Nine balls of 7.938 mm must stay 40° apart on a 39 mm pitch circle inside a ball bearing. I'd like a separator in two identical halves that meet on the ball plane, since it can only go in after the balls, one half from each side. Once joined they stay joined.

The inner ring is 34.6 mm across and the outer ring's bore is 44 mm. Neither may be touched, because the separator turns at about 0.4 of the shaft's 500 rpm and would wear. Seals stand 5.3 mm from the ball plane on both sides. It runs in lithium grease at -15 to 70 °C and carries only the small pushes between balls.

With two in each bearing we need 200,000 a year, so a few cents each at most.

The loads are small and the price is in cents, so each half is pressed from 0.6 mm DC01 strip: blanked, its pockets formed, then trimmed and pierced.

The separator rides on the balls alone. Its pockets are spherical and stand 0.08 mm off the balls. The band is 3.6 mm wide, from 35.4 to 42.6 mm across, which leaves 0.4 mm to the inner ring and 0.7 mm to the outer one. Pocket depth has to be held closely, since more play would let the cage drift towards a ring.

The domes rise 4.65 mm from the ball plane, 0.65 mm short of the seals.

Between the pockets lie nine flats with 1.3 mm holes for 1.2 mm rivets. The bend into each pocket has a 1.2 mm radius outside, so the flat still reaches 1.2 mm either side of the rivet's centre and seats a 2.1 mm head.

The model, in CadQuery:

```python
"""Cage half."""

from math import sqrt
import cadquery as cq

SPHERE_D = 52
BALLS, BALL_D, PITCH_D = 9, 7.938, 39
CAGE_T, CAGE_W, CAGE_PLAY, CAGE_BEND_R = 0.6, 3.6, 0.08, 1.2  # rides on the balls, clear of both rings; pockets held to a band of 0.06
RIVET_HOLE = 1.3
BALL_PLACES = cq.Workplane("XY").polarArray(PITCH_D / 2, 90, 360, BALLS)
RIVET_PLACES = cq.Workplane("XY").polarArray(PITCH_D / 2, -90, 360, BALLS)


def pockets(offset):
    """The cage's ball pockets as solid domes, out to offset from the side that the balls touch."""
    r = BALL_D / 2 + CAGE_PLAY + offset
    bend_r = CAGE_BEND_R + CAGE_T - offset
    # centre of the bend between the flat and the dome
    bend_z = offset + bend_r
    bend_x = sqrt((r + bend_r) ** 2 - bend_z**2)
    k = r / (r + bend_r)
    dome = (
        cq.Workplane("XZ")
        .moveTo(0, -CAGE_T)
        .lineTo(0.8 * BALL_D, -CAGE_T)
        .lineTo(0.8 * BALL_D, offset)
        .lineTo(bend_x, offset)
        .tangentArcPoint((k * bend_x, k * bend_z), relative=False)
        .tangentArcPoint((0, r), relative=False)
        .close()
        .revolve(360, (0, 0, 0), (0, 1, 0))
        .val()
    )
    return BALL_PLACES.eachpoint(lambda place: dome.moved(place))


band = (
    cq.Workplane("XY")
    .circle((PITCH_D + CAGE_W) / 2)
    .circle((PITCH_D - CAGE_W) / 2)
    .extrude(BALL_D)
    .cut(RIVET_PLACES.circle(RIVET_HOLE / 2).extrude(BALL_D))
)

cage = (
    cq.Workplane("XY")
    .circle(SPHERE_D / 2)
    .extrude(CAGE_T)
    .union(pockets(CAGE_T))
    .cut(pockets(0))
    .intersect(band)
)

result = cage
```
